Design the rear wall of a weatherproof box beam that spans a cargo bed on four posts; its floor, roof and posts are steel. Take x from the vehicle's middle, positive to its left, and z from the ground. The beam's floor is at z = 1090 and its roof at 1222, between x = -402 and 446. On the right the roof slopes to z = 1140 at x = -500; on the left it steps down to 1185 and slopes to 1140 at x = 500. These lines are the beam's outside: on the right slope and at both ends the steel sheet lies 4 mm further in, under screwed-on covers. The rear posts, 40 mm square, end under the floor at x = 458 to 498 on each side.

A 22 mm stop button goes at (380, 1156) and a 20 mm vent at (-120, 1170). Inside hang a circuit board with holes 90 x 50 mm apart round (230, 1150), a receiver with screws 28 mm above and below (-210, 1150), and a network switch with screws 58 mm either side of (-10, 1166). The arch weighs 22 kg and is jolted hard. 200 a year.

This wall does two jobs: it closes the beam, and it ties the rear posts to it. It is 2 mm S235, laser cut and left flat, so it can be seam welded to floor, roof and posts.

The outline follows the roof above. Below the floor it reaches down each post to z = 1012, giving 78 mm of weld length, and runs back up to the floor at 45 degrees. These knees brace the corners when the arch is shaken sideways. Corners are rounded to 4 mm.

The inside units hang on pressed-in standoffs, in four 4.2 mm holes for the board and four 7.1 mm holes for the other two, so no screw stands out behind. The standoffs are open right through, so their screws have a locking patch that also seals the thread. The button and the vent go through, in holes of 22.3 and 20.4 mm, and both seal on their own rings.

The part in build123d (millimetres):

```python
"""Arch back, drawn flat: x is the brief's x, y is its height z above the ground, and the outer face lies on z = 0."""

from functools import cache
from build123d import *

STANDOFF_HOLE = {3: 4.2, 4: 7.1}
ARCH_X = 500
ARCH_T = 2
ARCH_R = 2
ARCH_LOW, ARCH_FLOOR, ARCH_SHOULDER, ARCH_ROOF = 1012, 1090, 1140, 1222
FLOOR_HALF, ROOF_RIGHT, ROOF_LEFT, STEP_Z = 380, -402, 446, 1185
VENT = (-120, 1170)
VENT_D = 20
STOP_BUTTON, RECEIVER, NET_SWITCH, ARCH_BOARD = (380, 1156), (-210, 1150), (-10, 1166), (230, 1150)  # on the back plate
ARCH_BOARD_HOLES = (90, 50)
RECEIVER_EARS = 28
NET_SWITCH_EARS = 58


def corners(size, centre=(0, 0)):
    return [(centre[0] + i * size[0] / 2, centre[1] + j * size[1] / 2) for i in (-1, 1) for j in (-1, 1)]


def ears(centre, reach):
    return [(centre[0] - reach, centre[1]), (centre[0] + reach, centre[1])]


ARCH_UNIT_SCREWS = [(RECEIVER[0], RECEIVER[1] - RECEIVER_EARS), (RECEIVER[0], RECEIVER[1] + RECEIVER_EARS), *ears(NET_SWITCH, NET_SWITCH_EARS)]


def arch_outline():
    knee = FLOOR_HALF + ARCH_FLOOR - ARCH_LOW
    with BuildSketch() as outline:
        Polygon((-ARCH_X, ARCH_LOW), (-knee, ARCH_LOW), (-FLOOR_HALF, ARCH_FLOOR), (FLOOR_HALF, ARCH_FLOOR), (knee, ARCH_LOW), (ARCH_X, ARCH_LOW),
                (ARCH_X, ARCH_SHOULDER), (ROOF_LEFT, STEP_Z), (ROOF_LEFT, ARCH_ROOF), (ROOF_RIGHT, ARCH_ROOF), (-ARCH_X, ARCH_SHOULDER), align=None)
        fillet(outline.vertices(), ARCH_R + ARCH_T)
    return outline.sketch


@cache
def make_arch_back():
    with BuildPart() as plate:
        extrude(arch_outline(), ARCH_T)
        for d, spots in ((22.3, [STOP_BUTTON]), (VENT_D + 0.4, [VENT]), (STANDOFF_HOLE[3], corners(ARCH_BOARD_HOLES, ARCH_BOARD)), (STANDOFF_HOLE[4], ARCH_UNIT_SCREWS)):  # 22.3: IEC 60947-5-1
            with Locations(*spots):
                Hole(d / 2)
    return plate.part


result = make_arch_back()
```
